A drone's spinning-disc sprayer hangs below the arm on this part, which leans sideways on a bolt at its top. Heights are measured down from that bolt, in mm.

- Top: a lug, 27.9 wide and 12 thick, comes down from the joint above, with an M4 cross bolt through its width. The part must lean at least 18 degrees each way about it, and friction there holds it.
- Bottom: the sprayer's round lid, 44 across, seats 134 down. Its axis is turned 27 degrees from the part's own, in the plane of the lug's width.
- On the lid stands a tang, 10 x 21.9 and 16 high, with an M4 cross hole 11 above the lid.
- A 3.5 mm motor lead comes up beside the tang and must get out toward the arm.
- Hanging mass: 0.4 kg, with rotor vibration.
- Chemicals and hosing.
- 1,000 a year.

Both neighbours want to sit inside something, so a box tube does the work without joints. I take 32 x 26 mm with a 2 mm wall in 6063-T6. The inside of 28 x 22 mm guides the lug's 27.9 mm width and the tang's 21.9 mm, each with 0.1 mm of play. So the inner parts set the section, not the 4 N that hangs on it.

Across the lug's 12 mm thickness, 5 mm stay free on each side. The tube ends 12 mm above the bolt, and so leans about 21 degrees before its mouth meets the lug.

The lower end is sawn at 27 degrees, which seats the lid at its angle with no extra piece. One M4 bolt holds the tang.

The lead leaves through a 5 mm grommet hole in one wall, 44 mm below the upper bolt. Two triangular windows with a strut between them are milled through the narrower sides.

With a whole sawn edge the tube would not drain: spray and hosing water get in at the open top and the windows and would stand on the lid, round the motor lead, for the windows' lower edge lies 104 mm above it. The tang, 21.9 mm wide in the 22 mm bore, parts the tube's foot in two and dams the water on either side. So the sawn edge has two drain notches, each 5 mm wide and 4 mm high, in the middle of the narrower sides: one below the lead's hole, where the lead comes up, and one opposite. They reach down to the lid, so both halves drain while the lid is level, as it is in spraying. A 5 mm end mill, held square to the sawn end, cuts both in one pass.

The part in CadQuery (millimetres):

```python
"""Stalk. z points up; the upper bolt lies at z = -36, and the lid's seat is centred at z = -170."""

import cadquery as cq

SIDES = (1, -1)

LEAD_GROMMET = (5, 3.5, 5)
KINK = 27
LEAN_Z = -36
STALK_W, STALK_H, STALK_WALL, STALK_Z = 32, 26, 2, (-170, -24)  # a box tube
STALK_WINDOWS = [[(s * y, -56 + s * z) for y, z in ((-9, 10), (7, 10), (-9, -7))] for s in SIDES]  # two triangles with a strut between them
STALK_BOLT = 11
STALK_EXIT = -80
DRAIN_W, DRAIN_H = 5, 4  # notches in the sawn edge, which let water off the lid on both sides of the tang

ATOMIZER = cq.Plane(cq.Location((0, 0, STALK_Z[0]), (0, KINK, 0)))  # in the stalk's frame


def stalk_windows():
    windows = cq.Workplane("YZ")
    for corners in STALK_WINDOWS:
        window = (
            cq.Workplane("YZ", origin=(-STALK_W, 0, 0))
            .polyline(corners)
            .close()
            .extrude(2 * STALK_W)
            .edges("|X")
            .fillet(1.6)
        )
        windows = windows.add(window)
    return windows.vals()


length = STALK_Z[1] - STALK_Z[0] + 20
tube = cq.Workplane("XY", origin=(0, 0, STALK_Z[1])).rect(STALK_W, STALK_H).extrude(-length).edges("|Z").fillet(2)
bore = (
    cq.Workplane("XY", origin=(0, 0, STALK_Z[1]))
    .rect(STALK_W - 2 * STALK_WALL, STALK_H - 2 * STALK_WALL)
    .extrude(-length)
)
offcut = cq.Workplane(ATOMIZER).rect(2 * STALK_W, 2 * STALK_W).extrude(-STALK_W)
drains = cq.Workplane(ATOMIZER).box(2 * STALK_W, DRAIN_W, 2 * DRAIN_H)  # both drain notches

part = tube.cut(bore).cut(offcut).cut(drains)
for window in stalk_windows():
    part = part.cut(cq.Workplane(obj=window))

upper_bolt = cq.Workplane("YZ", origin=(-STALK_W / 2, 0, LEAN_Z)).circle(4.3 / 2).extrude(STALK_W + 1)
lower_bolt = (
    cq.Workplane("XZ", origin=ATOMIZER.toWorldCoords((0, STALK_H / 2, STALK_BOLT)).toTuple())
    .circle(4.3 / 2)
    .extrude(STALK_H + 1)
)
lead_exit = cq.Workplane("YZ", origin=(-STALK_W / 2, 0, STALK_EXIT)).circle(LEAD_GROMMET[0] / 2).extrude(3)

result = part.cut(upper_bolt).cut(lower_bolt).cut(lead_exit)
```
